The tower that stacks empty boards has chain shafts at its top. A removable hood must hide them from the side; this part is one of its two side panels, which bolt to the tower.

Heights are from the floor, lengths from the tower's middle. The posts end at 2,100 mm. The sprockets reach from 1,925 to 2,055 mm. Two round lugs, tapped M10, stand at 520 mm on each side of the middle and at 1,950 mm height; their ends lie 97 mm outside the posts. End panels, 1,894 mm long, cross at both ends of the hood, with outer faces 1,190 mm apart, and are joined to this panel for good.

Fitters lift the hood off as one piece. It carries nothing but itself. Dust and damp; 40 a year.

This is a cover that also has to stay straight while it is lifted. I cut it from 3 mm S235 sheet and fold the top edge in by 30 mm. The rim stiffens the long edge and turns it away from hands.

The panel is 1,190 mm long, to the end panels' outer faces. It is 290 mm high, from 1,880 to 2,170 mm, so it starts 45 mm below the sprockets and ends 70 mm above the posts. Two 11 mm holes, 70 mm above the lower edge, take M10 bolts into the lugs. The panel lies flat on the lugs' ends without spacers.

One fold keeps it cheap, with an inner radius of 4.5 mm. It weighs about 9 kg. With its twin and two end panels of about 14 kg each, the hood comes to about 46 kg. That is too much for two people to lift over posts 2,100 mm high, so a forklift or crane must take the weight in straps while the fitters steady it. The end panels are welded on, and then the hood is painted.

The model, in build123d:

```python
"""Collector hood side."""

from collections import namedtuple
from functools import cache
from build123d import *

X = Vector(1, 0, 0)
Z = Vector(0, 0, 1)
SIDES = (-1, 1)
GREY = "#75757b paint"
YELLOW = "#dfa208 paint"
CLEAR = {4: 4.5, 5: 5.5, 6: 6.6, 8: 9, 10: 11, 12: 13.5, 16: 17.5, 20: 22}
PANEL = 3
HOOD_RIM = 30
Hood = namedtuple("Hood", "start end bottom top lugs lug_z")  # along the bolted panels; lugs: from their middle
CO_X = -6650
CO_POST_X = 520
CO_HOOD = Hood(CO_X - 595, CO_X + 595, 1880, 2170, CO_POST_X, 1950)
Hole = namedtuple("Hole", "at along d depth pitch blind")  # pitch: 0 for a plain hole
PIECES, MAKERS = {}, {}
ON_BASE = (Align.CENTER, Align.CENTER, Align.MIN)


def title(make):
    return make.__name__[5:].replace("_", " ").capitalize()


def listed(entry):
    def register(make):
        PIECES[title(make)] = {**entry, "folder": make.__name__[5:]} if "bought" not in entry else entry
        MAKERS[title(make)] = cache(make)
        return MAKERS[title(make)]
    return register


def made(finish=GREY, material="mild steel S235"):
    """Lists a piece that the shop makes."""
    return listed({"material": material, "finish": finish})


def rod(d, length, place, mode=Mode.ADD):
    with Locations(place):
        Cylinder(d / 2, length, align=ON_BASE, mode=mode)


def drill(holes):
    for hole in holes:
        place = Plane(hole.at, z_dir=hole.along).location
        rod(hole.d, hole.depth, place, Mode.SUBTRACT)
        if hole.blind:
            rod(hole.d - hole.pitch, hole.depth + 3 * hole.pitch, place, Mode.SUBTRACT)


def folded(path, t, length, cuts=(), holes=()):
    """Sheet folded along Z, inner radius 1.5 t. path: the corners of its middle line; cuts: solids that the laser takes out."""
    steps = [(Vector(*b) - Vector(*a)).normalized() for a, b in zip(path, path[1:])]
    sides = []
    for side in SIDES:
        normals = [Z.cross(step) * side for step in steps]
        shifts = [(a + b) / (1 + a.dot(b)) * t / 2 for a, b in zip(normals[:1] + normals, normals + normals[-1:])]
        sides.append([Vector(*p) + shift for p, shift in zip(path, shifts)])
    with BuildPart() as piece:
        with BuildSketch() as profile:
            Polygon(*sides[0], *sides[1][::-1], align=None)
            for k, (a, b) in enumerate(zip(steps, steps[1:]), 1):
                for side, points in zip(SIDES, sides):
                    inner = a.cross(b).Z * side > 0
                    fillet(profile.vertices().sort_by_distance(points[k])[0], (1.5 if inner else 2.5) * t)
        extrude(profile.sketch, length, dir=Z)
        for cut in cuts:
            add(cut, mode=Mode.SUBTRACT)
        drill(holes)
    piece.part.stock = dict(t=t, path=path, holes=[hole for hole in holes if hole.pitch])
    return piece.part


def cuboid(x0, x1, y0, y1, z0, z1):
    return Solid.make_box(x1 - x0, y1 - y0, z1 - z0, Plane((x0, y0, z0)))


def hood_panel(length, height, notched=False, holes=(), cuts=()):
    """Outer face on x = 0, top on y = 0, rim folded toward +X. Notched: it fits between two other panels' rims."""
    t, notch = PANEL, HOOD_RIM - PANEL + 1
    ends = [cuboid(-1, HOOD_RIM + 1, -3 * t, 1, z, z + notch) for z in (0, length - notch)] * notched
    screws = [Hole(Vector(0, y, z), X, CLEAR[10], t, 0, False) for y, z in holes]
    return folded([(t / 2, -height), (t / 2, -t / 2), (HOOD_RIM, -t / 2)], t, length, [*ends, *cuts], screws)


def hood_side(hood):
    length = hood.end - hood.start
    return hood_panel(length, hood.top - hood.bottom, holes=[(hood.lug_z - hood.top, length / 2 + s * hood.lugs) for s in SIDES])


@made(YELLOW)
def make_collector_hood_side():
    return hood_side(CO_HOOD)


result = make_collector_hood_side()
```
